A stabilised camera sits in a ball of two halves. This is the half away from the tilt motor. Datum: the ball's centre, camera looking along -x, joint plane y = 0, this half at y < 0.

- Camera: a block 24 mm square, from x = -2 to x = 19. Its lens neck is 26 mm across. A flange inside (30 mm) and a ring outside (38 mm) leave a slot from x = -22.9 to x = -25.
- The two halves together must hold the camera in all directions.
- The other half has 1.7 mm pilot holes, 8 mm deep, at x = -8, z = ±20.
- The ball tilts 90° down and 30° up inside an arm; stay within 33 mm of the centre.
- The camera gives off 3 W.
- Light weight; 40 a year.

The shell has to locate the camera as well as cover it. I print it in PA12 powder, which forms the ball, the inner web and the sunk screw holes in one piece.

It is half of a 31 mm radius ball with a 2 mm wall, flat in front at x = -25. That front wall, 1.8 mm thick, stands in the slot behind the lens ring and so fixes the camera fore and aft. A half hole, 26.4 mm across, closes round the neck. A 3 mm web behind the centre has half of a 24.4 mm square window, which holds the block from turning.

Sintered PA12 can be 0.2 mm out, so with only 0.1 mm of play at wall, half hole and window the halves might not close on the camera. A wall that prints 0.2 mm too thick is now 2.0 mm, and still enters the 2.1 mm slot. Half hole and window are 0.4 mm wider than the camera, so each half is 0.2 mm deeper than it needs and closes even if it prints 0.2 mm too shallow. I ask the designer of the other half for the same three sizes.

That room would let the camera rattle. At assembly, a thin bead of neutral-cure silicone on the three seats of this half takes up the play, and sets with the halves screwed together. The other half stays dry, so that the ball can be opened.

Two 7 mm bosses line up with the pilot holes. The screw heads sit 3 mm from the joint, so a 9.5 mm screw reaches 6.5 mm into the other half. Three 1.6 mm slits in the top let the warm air out.

The part in FreeCAD (millimetres):

```python
"""Outer shell."""

import FreeCAD as App
import Part
from FreeCAD import Vector

SMALL_CLEAR = 2.5
BALL_R = 31
SHELL_WALL = 2
BALL_FACE = -25
FACE_WALL = 1.8  # stands in the camera's slot of 2.1
NECK_HOLE, BLOCK_WINDOW = 26.4, 24.4  # 0.4 wider than the camera, as each half can print 0.2 too shallow; silicone takes up the play
SHELL_SCREWS = [(-8, -20), (-8, 20)]  # x, z
BALL_VENTS, VENT_W = [(-11, 9), (-8, 11), (-5, 13)], 1.6  # slits in the top of each half: x, and how far out they run


def cross_boss(d, start, end):
    way = Vector(*end) - Vector(*start)
    return Part.makeCylinder(d / 2, way.Length, Vector(*start), way)


def pad(x, y, z):
    """A block between two values on each axis."""
    return Part.makeBox(
        abs(x[1] - x[0]), abs(y[1] - y[0]), abs(z[1] - z[0]),
        Vector(min(x), min(y), min(z)),
    )


def across(width, middle=0):
    return middle - width / 2, middle + width / 2


def half_ball(side):
    """One half of the camera's ball, with the cradle for the camera and two screw bosses."""
    inner = Part.makeSphere(BALL_R - SHELL_WALL)
    inner = inner.cut(pad((-BALL_R, BALL_FACE + FACE_WALL), across(2 * BALL_R), across(2 * BALL_R)))
    inner = inner.cut(pad((6, 9), across(32), across(2 * BALL_R)))
    for x, z in SHELL_SCREWS:
        inner = inner.cut(cross_boss(7, (x, -BALL_R, z), (x, BALL_R, z)))

    half = Part.makeSphere(BALL_R).cut(inner)
    half = half.common(pad((BALL_FACE, BALL_R), (0, side * BALL_R), across(2 * BALL_R)))
    half = half.cut(pad((5, 10), across(BLOCK_WINDOW), across(BLOCK_WINDOW)))
    for x, reach in BALL_VENTS:
        half = half.cut(pad(across(VENT_W, x), (side * 4, side * reach), (24.5, BALL_R)))
    return half.cut(cross_boss(NECK_HOLE, (-BALL_R, 0, 0), (BALL_FACE + FACE_WALL, 0, 0)))


p = half_ball(-1)
for x, z in SHELL_SCREWS:
    p = p.cut(cross_boss(SMALL_CLEAR, (x, 0, z), (x, -3, z)))
    p = p.cut(cross_boss(4.8, (x, -3, z), (x, -BALL_R, z)))

result = p
Part.show(result)
```
